This is the wall of an electrical cabinet that rides beside a welding robot, so it must keep dust out. Datum: front left bottom corner; x right, y back, z up.
- Floor and roof sheets, 680 × 400, are welded on at z 0–2 and 818–820. Each has a front rim 25 high with a 13 mm lip of its own, which presses the door's seal at bottom and top.
- Door seal: 14 wide, centred 24 in from the outer edges, face at y −11; to be squeezed 2.
- Lock cams at z 175 and 650 swing to x 15 and pull against y 2.
- Left wall (y, z): M22 at (62, 718), (125, 725); M40 at (44, 112), (104, 112); M4 clearance at (53/123, 218), (18/88, 176).
- Removable left panel, y 180–376, z 20–800: M4 at y 203/353, z 45/200/392/584/776.
- Right wall: fan and filter, 120 square, at y 200, z 140/640; M4 on 148.5 circles.
- Back wall carries 40 kg of equipment, on four posts of 25 welded to its inside at x 60/620, z 60/760.

Dust gets in at joints, so left, back and right walls are one piece of 2 mm DC01, laser-cut with every opening and folded six times. Floor and roof are welded on.

At the front each side turns in by 25 mm, then its edge turns out again by 13 mm. That lip ends at y −13, which presses 2 mm into the seal, and its 2 mm edge lies 23 to 25 mm in, under the middle of the seal. The lock cams reach 10 mm behind the same rim; 6 mm of that are flat to pull on, and the rest is the lip's bend.

Two millimetres hold fewer than three threads of M4, so the removable panel is screwed into clinch nuts. Its opening, 112 × 700, leaves at least 40 mm of lap all round. Bare sheet on sheet, with screws up to 192 mm apart, wouldn't keep dust out there, so a self-adhesive strip of soft EPDM sponge, 10 wide and 3 thick, is stuck on the coated wall round the opening, inside the screws, where the nuts' holes leave 16 mm for it. The screws are tightened until the strip is squeezed to half. It then pushes with about 0.05 N/mm², which is 1 N on each millimetre of the panel's height, both sides together. Between screws 192 apart that bows the panel, 196 wide and 2 thick, by 5 × 1 × 192⁴ / (384 × 210,000 × 131) = 0.6 mm, so the strip stays squeezed by 0.9 mm. Panel, strip, wall and nut are 2 + 1.5 + 2 + 2 = 7.5 mm, so screws of M4 × 8 still fill their nuts. Air passes through nine slots at each fan place, 6 mm high on an 11 mm pitch. The shell is powder-coated after welding.

The model, in CadQuery:

```python
"""Cabinet shell."""

import math
import cadquery as cq

M4_CLEARANCE = 4.5
M4_CLINCH = 5.4  # self-clinching nuts: hole in the sheet
SHEET = 2

CAB_W = 680
CAB_D = 400
CAB_H = 820
CAB_RIM = 25
CAB_LIP = 13
RIM_FLAT = CAB_RIM - 2 * SHEET
ISOLATOR_AT = (62, 718)
PENDANT_AT = (125, 725)
CAB_GLANDS = [(44, 112), (104, 112)]
FAN_AT = (200, 640)
INLET_Z = 140
SIDE_OPENING = (222, 334, 60, 760)
SIDE_PANEL_BOLTS = [(y, z) for y in (203, 353) for z in (45, *range(200, 800, 192))]
TIE_BOLTS = [(y + 70 * k, z) for y, z in ((53, 218), (18, 176)) for k in (0, 1)]  # the tie mounts over the glands

PANEL_PLAY = 0.4
FAN_PCD = 148.5

# back, sides and front rims, bent from one sheet
height = CAB_H - 2 * SHEET
inside = (
    cq.Workplane("XY", origin=(SHEET, SHEET, SHEET))
    .box(CAB_W - 2 * SHEET, CAB_D - 2 * SHEET, height, centered=False)
    .edges("|Z").fillet(SHEET)
)
front = cq.Workplane("XY", origin=(RIM_FLAT, -SHEET, SHEET)).box(
    CAB_W - 2 * RIM_FLAT, 3 * SHEET, height, centered=False
)
shell = (
    cq.Workplane("XY", origin=(0, 0, SHEET))
    .box(CAB_W, CAB_D, height, centered=False)
    .edges("|Z").fillet(2 * SHEET)
    .cut(inside)
    .cut(front)
)

# lips bent forward from the rims
c = math.sqrt(0.5)
lips = (
    cq.Workplane("XY", origin=(0, 0, RIM_FLAT + 0.5))
    .moveTo(RIM_FLAT, 0)
    .threePointArc((RIM_FLAT + SHEET * c, -SHEET + SHEET * c), (RIM_FLAT + SHEET, -SHEET))
    .lineTo(RIM_FLAT + SHEET, -CAB_LIP)
    .lineTo(CAB_RIM, -CAB_LIP)
    .lineTo(CAB_RIM, -SHEET)
    .threePointArc((RIM_FLAT + 2 * SHEET * c, -SHEET + 2 * SHEET * c), (RIM_FLAT, SHEET))
    .close()
    .extrude(CAB_H - 2 * RIM_FLAT - 1)
    .mirror("YZ", (CAB_W / 2, 0, 0), union=True)
)
shell = shell.union(lips)

# holes in the left wall
for points, d in (
    ([ISOLATOR_AT, PENDANT_AT], 22 + PANEL_PLAY),
    (CAB_GLANDS, 40 + PANEL_PLAY),
    (TIE_BOLTS, M4_CLEARANCE),
    (SIDE_PANEL_BOLTS, M4_CLINCH),
):
    shell = shell.cut(cq.Workplane("YZ").pushPoints(points).circle(d / 2).extrude(SHEET))

# the fan's inlet, and the outlet over it
grille = cq.Sketch()
for k in range(-4, 5):
    half = math.sqrt(54 ** 2 - (11 * k) ** 2)
    grille = grille.push([(0, 11 * k)]).rect(2 * half, 6).reset()
grille = grille.vertices().fillet(2.9).reset()

for z in (FAN_AT[1], INLET_Z):
    wall = cq.Workplane("YZ", origin=(CAB_W - SHEET, FAN_AT[0], z))
    shell = shell.cut(wall.placeSketch(grille).extrude(SHEET))
    shell = shell.cut(wall.polarArray(FAN_PCD / 2, 45, 360, 4).circle(M4_CLEARANCE / 2).extrude(SHEET))

# a sponge strip, 10 x 3, is stuck round it once the wall is coated
y0, y1, z0, z1 = SIDE_OPENING
opening = (
    cq.Workplane("XY", origin=(0, y0, z0))
    .box(SHEET, y1 - y0, z1 - z0, centered=False)
    .edges("|X").fillet(8)
)
shell = shell.cut(opening)

result = shell
```
